- 100 a year, for the nose of a small unmanned aircraft.
- The part backs the thin nose shell, so that a truss with a sensor head can be screwed on from outside, and it houses the head's connector.
- Datum: the aircraft's centreline, midway between two plates 45 mm apart, level with their bolt holes. Those are for M4, 30 mm either side.
- Shell: 1.5 mm thick; its inner face is 11.5 mm ahead of the datum at 5.5 mm up, and leans back 3 mm in 39 both above and below that level.
- Truss: four 2.9 mm tapping screws from the front, 53 mm either side, at 12.5 mm down and 15.5 mm up. They reach 9 mm behind the shell.
- Connector: M12, central, 13.5 mm down, square to the shell. Its nut, 15 mm across flats, seats 9 mm behind the shell's outer face and must not turn.
- Load: 0.3 kg, 150 mm ahead of the shell, at 15 g when a parachute opens.

The front must follow a shell that leans two ways, and the connector's axis is tilted with it. Printing in PA12 gives both without tooling at 100 a year.

The bracket is a block 116 mm wide that fills the 45 mm between the plates, so the two M4 bolts clamp it solidly. Its front follows the shell's inner face with 0.05 mm to spare. The truss screws therefore pull the shell against a firm backing instead of bending it.

The load is 0.3 x 146 = 44 N, or 6.6 N m at the shell. Over the screws' 28 mm spacing that puts about 118 N on each upper screw. The 2.3 mm pilot holes run right through and give the threads 9 mm of nylon.

A hexagonal pocket, open to the rear, keeps the connector's nut from turning while the connector is turned from outside. The nut is glued in, or the connector would push it out to the rear. Three windows through the block take out about 25 g.

CAD program (CadQuery, mm):

```python
"""Nose bracket. The nose points to -x and z is up; the origin lies 178 mm behind the brief's datum, at the same height."""

import math

import cadquery as cq

M4_HOLE = 4.5
PILOT = 2.3
GLUE = 0.1
Z_BELLY = 260
SHELL_WALL = 1.5
Z_SEAM = 331
PLATE, PLATE_GAP, LOWER_POST, UPPER_POST = 1.5, 45, 40, 30
Z_LOWER = Z_BELLY + SHELL_WALL + LOWER_POST
Z_FLOOR = Z_LOWER + PLATE
Z_MID, Z_UPPER = Z_FLOOR + PLATE_GAP / 2, Z_FLOOR + PLATE_GAP
Z_DECK = Z_UPPER + PLATE
Z_TOP = Z_DECK + UPPER_POST + SHELL_WALL
TUB = [(-191, -84), (-153, -151), (150, -151), (182, -122), (212, -60)]
TUB_ROWS = {-1: [(Z_SEAM, 0), (292, 3), (Z_BELLY, 27)], 1: [(Z_SEAM, 0), (370, 3), (Z_TOP, 24)]}
NOSE_BOLT, BRACKET_W, BRACKET_BACK, NOSE_PLUG_Z = (-178, 30), 116, -173, 312
NOSE_PLUG_HOLE = 12.5
NOSE_NUT = (15, 4)
NOSE_NUT_DEEP = 9
TRUSS_SCREW_Y = 53
TRUSS_SCREW_Z = (313, 341)


def both(points):
    return [(x, side * y) for x, y in points for side in (-1, 1)]


TRUSS_SCREWS = [(side * TRUSS_SCREW_Y, z) for z in TRUSS_SCREW_Z for side in (-1, 1)]
NOSE_LEAN = TUB_ROWS[-1][1][1] / (Z_SEAM - TUB_ROWS[-1][1][0])
NOSE_PLUG = cq.Plane(
    origin=(TUB[0][0] + (Z_SEAM - NOSE_PLUG_Z) * NOSE_LEAN, 0, NOSE_PLUG_Z - Z_MID),
    xDir=(0, 1, 0),
    normal=(-1, 0, -NOSE_LEAN),
)


def nose_wall(wall):
    """All that lies behind the nose's outer face, or behind its inner face, near the middle of the aircraft."""
    x = TUB[0][0] + wall
    outline = [(x + i, z) for z, i in TUB_ROWS[-1][:0:-1] + TUB_ROWS[1]]
    return cq.Workplane("XZ").polyline([*outline, (0, Z_TOP), (0, Z_BELLY)]).close().extrude(70, both=True)


bracket = (
    cq.Workplane("XY", origin=(BRACKET_BACK - 20, 0, 0))
    .box(20, BRACKET_W, PLATE_GAP, centered=(False, True, True))
    .intersect(nose_wall(SHELL_WALL + 0.05).translate((0, 0, -Z_MID)))
)

windows = (
    cq.Sketch()
    .push([(0, 8)])
    .rect(46, 20)
    .reset()
    .push([(-42, 0), (42, 0)])
    .rect(11, 36)
    .reset()
    .vertices()
    .fillet(4)
)
bracket = bracket.cut(cq.Workplane("YZ", origin=(BRACKET_BACK, 0, 0)).placeSketch(windows).extrude(-20))

bolts = cq.Workplane("XY").pushPoints(both([NOSE_BOLT])).circle(M4_HOLE / 2).extrude(PLATE_GAP / 2, both=True)
screws = (
    cq.Workplane("YZ", origin=(BRACKET_BACK, 0, -Z_MID))
    .pushPoints(TRUSS_SCREWS)
    .circle(PILOT / 2)
    .extrude(20, both=True)
)
plug = cq.Workplane(NOSE_PLUG).circle(NOSE_PLUG_HOLE / 2).extrude(25, both=True)
# holds the connector's nut
nut = (
    cq.Workplane(NOSE_PLUG)
    .workplane(offset=-NOSE_NUT_DEEP)
    .polygon(6, (NOSE_NUT[0] + 2 * GLUE) / math.cos(math.pi / 6))
    .extrude(-20)
)

result = bracket.cut(bolts).cut(screws).cut(plug).cut(nut)
```
